Pinched between finger and thumb, a pair of sliding latches releases a quadcopter's belly cover; the yearly need is 4,000. Take z up from the cover's inner face and y outward from the craft's centreline, in mm. The latch slides 2 mm inward between walls 10.6 apart, under a keeper at z 5.0 and past a fixed 3 mm sleeve at y 7.8, and is worked from outside through the 1.5 mm cover by an opening from y 0.6 to 5.6. It must rest on a catch 8 wide whose nose is at y 10.5 and top at z 2.4, and ride back by itself over the catch's 58° underside when the cover is pushed shut. A 3 mm coil spring at z 2.35 presses it outward with 2 to 4.6 N.

Button, body and bolt all share one side profile, so I extrude that profile in 6063-T6 and saw off 10 mm lengths. Only a fork and a spring hole remain to be cut.

The bolt's tip is at y 11.8, which gives 1.3 mm of hold on the catch. The 2 mm stroke clears it by 0.7 mm. The bolt's upper side slopes at 58° to match the catch, so pushing the cover shut drives the latch back. A 0.3 mm land keeps the tip from being a knife edge.

The body is 4.7 mm high, which leaves 0.3 mm under the keeper. The button is 3 mm wide and stands 1 mm out of the cover. It meets the ends of the opening, which set the stroke. A 3.4 mm fork straddles the sleeve and keeps the latch central, and the walls, 0.3 mm off on each side, keep it from turning far about the sleeve. The spring sits in a hole 3.2 mm wide and 2 mm deep.

CAD program (OpenSCAD, mm):

```openscad
// Latch.

$fn = 96;

COVER_T = 1.5;
LATCH_W = 10;
LATCH_H = 4.7;
LATCH_IN = 2.6;
LATCH_BUTTON_W = 3;
LATCH_BODY_OUT = 9.7;
LATCH_TIP = 11.8;
LATCH_BOLT_T = 2.3;
LEAD_IN_ANGLE = 58;
LEAD_IN_LAND = 0.3;
GUIDE_Y = 7.8;
GUIDE_SLOT_W = 3.4;
SPRING_D = 3;
SPRING_SEAT = 2;
eps = 0.01;

function lead_in_run(height) = (height - LEAD_IN_LAND) / tan(LEAD_IN_ANGLE);

// Button below, bolt with its lead-in outward; z = 0 slides on the cover.
module latch_section() {
    bolt = LATCH_H - LATCH_BOLT_T;
    button = LATCH_IN + LATCH_BUTTON_W;
    polygon([
        [LATCH_IN, -COVER_T - 1],
        [button, -COVER_T - 1],
        [button, 0],
        [LATCH_BODY_OUT, 0],
        [LATCH_BODY_OUT, bolt],
        [LATCH_TIP, bolt],
        [LATCH_TIP, bolt + LEAD_IN_LAND],
        [LATCH_TIP - lead_in_run(LATCH_BOLT_T), LATCH_H],
        [LATCH_IN, LATCH_H]
    ]);
}

// Straddles the guide sleeve.
module latch_fork() {
    hull()
        for (y = [GUIDE_Y, GUIDE_Y + LATCH_W])
            translate([0, y])
                circle(d = GUIDE_SLOT_W);
}

difference() {
    rotate([90, 0, 90])
        linear_extrude(LATCH_W, center = true)
            latch_section();

    translate([0, LATCH_IN - eps, LATCH_H / 2])
        rotate([-90, 0, 0])
            cylinder(r = SPRING_D / 2 + 0.1, h = SPRING_SEAT + eps);

    translate([0, 0, -eps])
        linear_extrude(LATCH_H + 2 * eps)
            latch_fork();
}
```
